In a small robot's wrist, a belt pulley sits outside the arm's cheek, and the reducer's wave generator sits inside. Join them. The reducer's output face, which meets the cheek, is zero; outward is positive.

The wave generator has a 14 mm D-bore from -19.5 to -5, its flat 6.3 mm from the axis. On its nose, at -10 to -5, is a 17 x 26 x 5 mm bearing. The cheek holds a 15 x 24 x 5 mm bearing at 0 to 5 and ends at 8. The pulley begins at 9: 12.6 mm wide, 14 mm D-bore with the same flat, fixed by an M3 set screw. Between the bearings you have 26 mm of diameter; the reducer's back is at -22.

It turns at 6,100 rpm with 0.5 N m at peak, greased inside. Your shaft must keep the two inner rings apart. Twenty a year.

Half a newton metre is little for a 14 mm shaft, so this part is about keeping things in place. I turn it solid from 42CrMo4 in two chuckings and grind the seats.

Between the bearings stands a stepped collar. It is 19.5 mm across where it meets the nose bearing at -5, and 17.5 mm where it meets the cheek's bearing at 0. Each step is low enough to touch only the inner ring.

The journal for the cheek's bearing is 15.01 mm, a light press fit. Both ends are 13.96 mm, which slide into the D-bores with 0.04 mm of play. The inner end can then be bonded into the wave generator.

Two flats, 6.3 mm from the axis and on the same side, are milled in one setting. One drives the wave generator; the other takes the pulley and its set screw. The length is 41.1 mm, from -19.5 to 21.6.

CAD program (build123d, mm):

```python
"""Input shaft 17."""

from collections import namedtuple
from build123d import *

RACE = 0.01
BOND = 0.04
LEAD = 0.5
Gear = namedtuple("Gear", "name od long pcd screw out_d out_pcd out_screw out_count out_deep nose dowel cord rated peak grams bolts", defaults=[6])
Motor = namedtuple("Motor", "od stack long gap_d rotor_bore torque grams")
Tail = namedtuple("Tail", "od brake encoder screw holds socket")
Drive = namedtuple("Drive", "name gear motor tail can flange seat bearing front setback bore shield")
BEARINGS = {"6802": (15, 24, 5), "6803": (17, 26, 5), "6804": (20, 32, 7), "6805": (25, 37, 7), "6806": (30, 42, 7), "6005": (25, 47, 12), "6810": (50, 65, 7)}
WRIST_SEAL = (17, 23, 3)  # for the tail of a hollow shaft; this one is solid and has none
Socket = namedtuple("Socket", "name wide high long amps")  # twelve contacts: three phases and earth, the brake, the encoder's bus and battery
SMALL_SOCKET = Socket("Small", 14, 6, 7, 3)
DRIVE_A = Drive("17", Gear("17", 62, 22, 55, 3, 46, 38, 4, 4, 8, "6803", (4, 12), 1, 15, 29, 400), Motor(40, 16, 23, 26, 17, 0.22, 110), Tail(44, 13, 8, 3, 0.3, SMALL_SOCKET), 48, 4, 10, "6802", "6802", 6, 11, 8)
FLAT = 0.7
PULLEY_WIDE = 12.6
CHEEK = {"17": 8, "25": 10}  # from a belt-driven reducer's output to the outside of its cheek


def half_section(points, at=Plane.XY):
    """Half the section of a round body about the plane's z, from (diameter, z) corners."""
    return Face(Wire.make_polygon([at.from_local_coords((d / 2, 0, z)) for d, z in points]))


def slab(x0, x1, y0, y1, z0, z1):
    return Solid.make_box(x1 - x0, y1 - y0, z1 - z0, Plane((x0, y0, z0)))


def journal(drive):
    return BEARINGS[drive.bearing][0]


def nose_foot(drive):
    """Where the seal or the bearing on the wave generator's nose stands in the output."""
    return -drive.gear.out_deep - 2


def nose_top(drive):
    return nose_foot(drive) + BEARINGS[drive.gear.nose][2]


def flat_x(drive):
    return (journal(drive) - 1) / 2 - FLAT


def ground_seats(drive):
    """The diameters of the bearing's journal, and of the seats for wave generator and pulley."""
    return journal(drive) + RACE, journal(drive) - 1 - BOND


def shaft_end(drive, shoulder, tip, hollow):
    """From a journal down to the seat of a wave generator or a pulley, and on to the tip."""
    fit, thin = ground_seats(drive)
    return [(fit, shoulder - 0.3), (fit - 0.6, shoulder), (thin, shoulder), (thin, tip - 0.3), (thin - 0.6, tip), (hollow, tip)]


def input_flats(drive):
    return [(2.5 - drive.gear.long, nose_top(drive)), (CHEEK[drive.name] + 1, CHEEK[drive.name] + 1 + PULLEY_WIDE)]


def input_profile(drive, hollow=0):
    """The shaft that brings a belt's turn through the output to the wave generator. Its collar lies between the cheek's bearing and the nose's; a hollow one has a tail for a seal."""
    (fit, thin), collar, ((end, top), pulley_seat) = ground_seats(drive), BEARINGS[drive.gear.nose][0] + 2.5, input_flats(drive)
    land, tip = WRIST_SEAL[0], LEAD - drive.gear.long - WRIST_SEAL[2]
    tail = [(hollow, tip), (land - 0.6, tip), (land, tip + 0.6), (land, end)] if hollow else [(0, end)]
    return [*tail, (thin - 0.6, end), (thin, end + 0.3), (thin, top), (collar, top), (collar, -2), (fit + 2.5, -2), (fit + 2.5, 0), (fit, 0), *shaft_end(drive, *pulley_seat, hollow)]


def flatted_shaft(drive, profile, flats):
    with BuildPart() as part:
        revolve(half_section(profile), Axis.Z)
        for low, high in flats:
            add(slab(flat_x(drive), journal(drive), -journal(drive), journal(drive), low, high), mode=Mode.SUBTRACT)
    return part.part


drive = DRIVE_A
hollow = 0

result = flatted_shaft(drive, input_profile(drive, hollow), input_flats(drive))
```
